Four stacked pouch cells in a car battery module may stand at 400 V to their earthed aluminium case, so a barrier is needed under the stack and another, the same, over it: 2,400,000 a year, for -25 to 60 °C. Measured from the case's centre, the flat floor is 291.4 x 211.4 mm with 11 mm corners, and four 16 mm bolt sleeves stand 136 mm forward and 95 mm to each side, and 138 mm back and 78 mm to each side. Round each sleeve an 18.4 mm plastic ring rises through the upper barrier, the pouches end 118.5 mm forward and 135.5 mm back and are cut away to 21.6 mm across round the rear sleeves, insulating channels lap the outer 7 mm of the barriers' long edges, and the height left allows each barrier 0.25 mm at most.

The barrier has to be thin, so I use 0.2 mm polyester film: 400 V across 0.2 mm is 2 kV/mm, which it withstands many times over. It is cut from the roll on a steel-rule die, with adhesive on its lower face.

The outline is that of the flat floor. The film therefore lies flat, stops where the case begins to curve up, and gives the side channels their full 7 mm lap.

At the sleeves the cut-outs are 18.8 mm wide, which clears the 18.4 mm rings by 0.2 mm all round. Closed round holes would not work. At the front they would leave a web of only 0.3 mm, and at the rear the sleeve's centre is 7.7 mm from the edge, less than the hole's 9.4 mm radius. So each cut-out is a slot that runs out through the edge, at the front through the corners. All four stay clear of the pouches.

The part in OpenSCAD (millimetres):

```openscad
// Insulating sheet. Under or over the stack, with slots round the sleeves that open away from the pouches.

$fn = 96;

LENGTH = 303;
WIDTH = 223;
SHEET = 0.6;
TRAY_L = LENGTH - 6 * SHEET;  // three of the seam's five layers lie outside the wall
TRAY_W = WIDTH - 6 * SHEET;
CORNER_R = 15;
FOOT_R = 4;
FRONT_X = 136;
FRONT_Y = 95;
REAR_X = -138;
REAR_Y = 78;
BOLTS = [for (p = [[FRONT_X, FRONT_Y], [REAR_X, REAR_Y]], side = [-1, 1]) [p[0], side * p[1]]];
FILM_T = 0.2;
FILM_SLOT = 18.8;

// The tray's outline, set in from its wall.
module plan(inset) {
    offset(r = CORNER_R - inset)
        square([TRAY_L - 2 * CORNER_R, TRAY_W - 2 * CORNER_R], center = true);
}

// A slot with round ends, centred on two points.
module slot(start, end, width) {
    hull()
        for (p = [start, end])
            translate(p) circle(d = width);
}

linear_extrude(height = FILM_T)
    difference() {
        plan(FOOT_R);
        for (b = BOLTS)
            slot(b, [2 * b[0], b[0] > 0 ? 2 * b[1] : 0], FILM_SLOT);
    }
```
